- Holds a pinion on the end of a servo motor's 22 mm shaft in a robot's gearcase.
- The pinion's hub is 36 mm across. Its bore is 22 mm with a 0.5 mm chamfer, and it extends past the shaft's end, so the washer rests on the hub alone.
- An M8 socket screw, class 12.9, goes into the shaft's end. Its head is 13 mm across and clamps with up to 29 kN.
- Room: a passing gear rim leaves 20 mm of radius round the shaft axis.
- Runs in grease at up to 5,000 rpm.
- 4,500 a year.

The washer is a small bridge: the screw presses near its middle and the hub supports it at the rim. That bending sets the thickness.

At 32 mm outside it stays within the hub and rests on a ring from 23 to 31 mm. The lever from screw head to support is 8 mm. At 6 mm thick the stress is about 29,000 × 8 / (2π × 69 mm³) = 535 MPa. Quenched and tempered 42CrMo4 bears this; mild steel would dish and the screw would lose its clamping force. At 4 mm the stress would pass 1,200 MPa.

The bore is 9 mm, free on the screw. The part is turned from bar in one simple shape, with 0.5 mm chamfers on the outer edges, then tumbled and blackened. It runs in grease, so it needs no heavier coating.

The model, in OpenSCAD:

```openscad
// Small end washer.

$fn = 96;

// Small washer
bore = 9;
outside = 32;
width = 6;
edge = 0.5;  // chamfer of the free edges

module washer_shape(bore, outside, width) {
    rotate_extrude()
        polygon([
            [bore / 2, 0],
            [outside / 2 - edge, 0],
            [outside / 2, edge],
            [outside / 2, width - edge],
            [outside / 2 - edge, width],
            [bore / 2, width]
        ]);
}

washer_shape(bore, outside, width);
```
